Four of these, 6,000 a year, hold the liquid head of a photoresist pump 66.5 mm off its 2 mm base sheet. Each stands between an M3 countersunk screw that comes through the sheet and, on the same axis, an M4 thread 7.5 mm deep in the head's steel underside; they are fitted to the head first, and the motor's housing comes within 4.7 mm of the axis. The pump hangs on a wall, so the load acts across them: head and drive weigh an estimated 3.9 kg (38 N) and changing the filter pulls with up to 81 N, together (38 + 81)/4 = 30 N each, in air that may carry solvent vapour.

Each pillar sets a 66.5 mm distance and takes 30 N sideways. I turn it from 8 mm bright bar in 303, which cuts freely at 6,000 a year and doesn't rust; the bar's own surface stays as the outside. At 8 mm it passes the motor's housing with 0.7 mm to spare.

One end has an M4 stud, 6.5 mm long, so it stops on its shoulder before it reaches the bottom of the 7.5 mm thread. A relief groove behind the thread lets that shoulder seat flat. The other end is tapped M3, 6 mm deep, for the base screw.

With both ends held, the side load bends each by 30 × 66.5/2 = 1,000 N mm. About 290 N of screw tension keeps the foot from tipping over its 3.5 mm half-width, which an M3 screw gives easily.

Two flats at the foot, 7 mm across and 8 mm long, take a spanner while the stud is tightened into the head.

The model, in build123d:

```python
"""Pillar."""

import math
from build123d import *

X = Vector(1, 0, 0)
Z = Vector(0, 0, 1)
PITCH = {2: 0.4, 2.5: 0.45, 3: 0.5, 4: 0.7, 5: 0.8, 6: 1, 8: 1, 10: 1, 11.11: 1.27, 12: 1.5, 16: 1.5, 30: 1, 32: 1}  # fine from M8 on; 11.11 is 7/16-20 UNF
DEPTH = {2: 4, 2.5: 7.5, 3: 6, 4: 7.5, 5: 5.5}  # of blind threads
RELIEF = 1.6  # groove into which a thread runs out
Z_BOTTOM = 68.5
FRAME_T = 2
PILLAR_D, PILLAR_L, PILLAR_STUD, PILLAR_FLATS = 8, Z_BOTTOM - FRAME_T, 6.5, (7, 8)


def at(x, y, z, way=Z):
    """The place of a piece whose own z points along way."""
    return Plane((x, y, z), x_dir=Z.cross(way) * math.copysign(1, way.X) if way.X else X, z_dir=way).location


def outline(*corners):
    """A face through corners (u, v) or (u, v, radius)."""
    with BuildSketch(mode=Mode.PRIVATE) as face:
        Polygon(*[c[:2] for c in corners], align=None)
        for u, v, r in (c for c in corners if len(c) == 3):
            fillet(face.vertices().sort_by_distance((u, v))[0], r)
    return face.face() if face.face().normal_at().Z > 0 else -face.face()


def turned(*corners, place=Location(), mode=Mode.ADD):
    """A profile of (radius, z), revolved."""
    revolve(place * (Plane.XZ * outline(*corners)), Axis(place), mode=mode)


def rod(d, z0, z1, place=Location(), mode=Mode.ADD):
    with Locations(place * Pos(0, 0, (z0 + z1) / 2)):
        Cylinder(d / 2, abs(z1 - z0), mode=mode)


def slab(x0, x1, y0, y1, z0, z1, mode=Mode.ADD):
    with Locations(((x0 + x1) / 2, (y0 + y1) / 2, (z0 + z1) / 2)):
        Box(abs(x1 - x0), abs(y1 - y0), abs(z1 - z0), mode=mode)


def drill(mouth, way, d, depth):
    """A drilled hole with its point."""
    turned((0, 0), (d / 2, 0), (d / 2, depth), (0, depth + 0.3 * d), place=at(*mouth, way), mode=Mode.SUBTRACT)


def tap(mouth, way, d, depth=None, drilled=None):
    """A blind tapped hole, as a rule drilled three pitches deeper."""
    depth = depth or DEPTH[d]
    drill(mouth, way, d - PITCH[d], drilled or depth + 3 * PITCH[d])
    rod(d, 0, depth, at(*mouth, way), Mode.SUBTRACT)


def stud(d, shoulder, tip):
    """The profile of a male thread: relief groove, crest and chamfer."""
    root, way = round(d / 2 - 0.7 * PITCH[d], 1), math.copysign(1, tip - shoulder)
    return [(root, shoulder), (root, shoulder + way * RELIEF), (d / 2, shoulder + way * RELIEF), (d / 2, tip - way * (d / 2 - root)), (root, tip)]


r, h, (flats, flats_l) = PILLAR_D / 2, PILLAR_L, PILLAR_FLATS
with BuildPart() as pillar:
    turned((0, 0), (r - 0.3, 0), (r, 0.3), (r, h - 0.3), (r - 0.3, h), *stud(4, h, h + PILLAR_STUD), (0, h + PILLAR_STUD))
    for s in (-1, 1):
        slab(s * flats / 2, s * PILLAR_D, -r, r, 0, flats_l, Mode.SUBTRACT)  # spanner flats
    tap((0, 0, 0), Z, 3)

result = pillar.part
```
